Four links hold the rigid rear axle of a 750 kg delivery vehicle fore and aft. This part is the body of an upper one; 200 are needed a year.

- At each end it joins a bushed eye permanently. The eyes' pivots are parallel and 273 mm apart.
- Each eye offers a flat face toward the other, 20 mm from its pivot, 30 mm wide along the pivot and 40 mm high.
- Load: braking and drive torque push and pull it with up to 2 kN. Rubber in the eyes takes up twist and tilt.
- The eyes are bored to size after joining, so some distortion is acceptable.
- It hangs in the open under the vehicle, in spray, salt and flying stones.

Two kilonewtons is little for any steel section of this length, so the joint to the eyes sets the size.

The eye's face is 30 mm wide at its narrow side. A 25 mm square tube leaves a 2.5 mm ledge there for a fillet weld and 7.5 mm on the other sides. A 30 mm tube would leave no ledge at all.

The wall is 2 mm. With 177 mm² of section the stress is 2,000 / 177 = 11 MPa. The tube yields only at 177 × 355 = 63 kN, long before it could buckle over 273 mm. A knock from a stone or a jack bends it instead. With a section modulus of 1,230 mm³ it yields at 1,230 × 355 = 437 N m, which takes 4 × 437 / 0.273 = 6.4 kN at mid-length. Half the vehicle's weight is 3.7 kN, so there is reserve for that too.

Length follows from the pivots: 273 − 2 × 20 = 233 mm, sawn square at both ends from S355 box section. There are no holes. The tube is powder coated after welding, together with its eyes.

CAD program (OpenSCAD, mm):

```openscad
// Trailing link. It lies along z; z = 0 is one sawn end, 20 mm from that eye's pivot.

$fn = 96;

WHEELBASE = 1260;
RAIL_W = 40;
LINK_BEAM_Y = 940;
EYE = 40;
CLEVIS_REACH = 27;
LINK_Y = LINK_BEAM_Y + RAIL_W / 2 + CLEVIS_REACH;

w = 25;
h = 25;
wall = 2;
length = WHEELBASE - LINK_Y - EYE;

module rounded_rectangle(w, h, r) {
    offset(r = r)
        square([w - 2 * r, h - 2 * r], center = true);
}

linear_extrude(height = length)
    difference() {
        rounded_rectangle(w, h, 1.5 * wall);
        rounded_rectangle(w - 2 * wall, h - 2 * wall, 0.5 * wall);
    }
```
